- Fairing round the nose of a 44 g indoor glider that flies at 5 to 6 m/s into a bare hand; it must be blunt and light.
- Datum: boom axis; y aft, z up.
- Glued to three upright 0.8 mm bulkheads at y −13, 20 and 37, whose edges will be cut to suit its inside.
- Must clear the boom's 4 mm wide mounts, which start at y −20.8 and reach down to z −2.
- Must clear an 8.5 mm wide shelf that reaches forward to y −30.5 at z 2.2.
- Cell: 10.9 wide, y −36.5 to −1.5, z 7 to 14; lifted out upward by hand after each session.
- Receiver: 26 wide, y 14 to 48, underside at z 4.2; leads leave upward and aft.
- 5 a year.

A thin shell is enough, because the bulkheads carry the equipment. Polystyrene sheet drawn hot over a plug gives a 0.45 mm wall, and a single plug is affordable for five pods a year.

The plug must come out, so the section narrows all the way from rim to keel. At the widest place the sides lean in by about 10° just below the rim and more further down. The bow rakes back in the same way and is round in plan.

The pod runs from y −41.5 to 47 and from z −4 to 10. It is open on top and behind, for the cell and the leads. The cell stands 4 mm above the rim, where fingers can grip it. An outward lip of 1.3 mm stiffens the free edge and gives the trimming cut a clear line.

At the bow the lip stands 1.3 mm ahead of the shell, and its bare edge, 0.45 mm thick, would meet the hand first. So a guard of soft EVA foam is glued over the lip round the bow, back to y −35, with foam-safe contact cement. It is cut to the bow's curve from 6 mm sheet, since a straight strip would pull itself off the bend, and slit 1.3 mm deep along its inner edge to take the lip. It reaches 5 mm ahead of the edge, to y −46.5, and stands from z 6.8 to 12.8, outside the shell and so clear of the cell's way out. Its 1.1 cm³ weigh about 0.1 g. The guard is a piece of its own, and the model shows the pod without it.

The model, in build123d:

```python
"""Nose pod."""

from build123d import *

POD_WALL, POD_RIM, POD_LIP, POD_END = 0.45, 10, 1.3, 47
POD_PLAN = [(0, -40.2), (4.4, -39.3), (7.7, -35.2), (10.6, -26.5), (14, -12), (16.6, 7), (17.4, 24), (15, 60)]  # half the rim, inside its lip
POD_LINES = [(POD_RIM, 0, 0), (6.5, 0.6, 1.4), (2.5, 2.2, 5.5), (-1, 5, 11.5), (-4, 10, 21)]  # height; inside the rim at the side and at the bow


def pod_hull(lines, wall=0):
    """Loft through waterlines, each the rim drawn inward. It runs on past the pod's open end."""
    beam = max(x for x, y in POD_PLAN)
    bow, stern = POD_PLAN[0][1], POD_PLAN[-1][1]
    with BuildPart() as hull:
        for z, inset, rake in lines:
            narrow = 1 - (inset + wall) / beam
            front, back = bow + rake + wall, stern - (POD_RIM - z) / 4 + wall
            half = [(x * narrow, front + (y - bow) * (back - front) / (stern - bow)) for x, y in POD_PLAN]
            with BuildSketch(Plane.XY.offset(z)):
                with BuildLine():
                    side = Spline(*[(-x, y) for x, y in half[:0:-1]], *half)
                    Line(side @ 1, side @ 0)
                make_face()
        loft()
    return hull.part


def pod_room(above, play=0):
    """The inside of the pod, carried on above the rim."""
    deepest = POD_LINES[-1][1]
    return pod_hull([(POD_RIM + above, -above / 12, -above / 8), *((z + POD_WALL * inset / deepest, inset, rake) for z, inset, rake in POD_LINES)], POD_WALL + play)


with BuildPart() as pod:
    add(pod_hull(POD_LINES))
    add(pod_hull([(z, -POD_LIP, -POD_LIP) for z in (POD_RIM - POD_WALL, POD_RIM)]))  # the lip; round the bow a foam guard is glued over it
    add(pod_room(3), mode=Mode.SUBTRACT)
    split(bisect_by=Plane.XZ.offset(-POD_END), keep=Keep.TOP)

result = pod.part
```
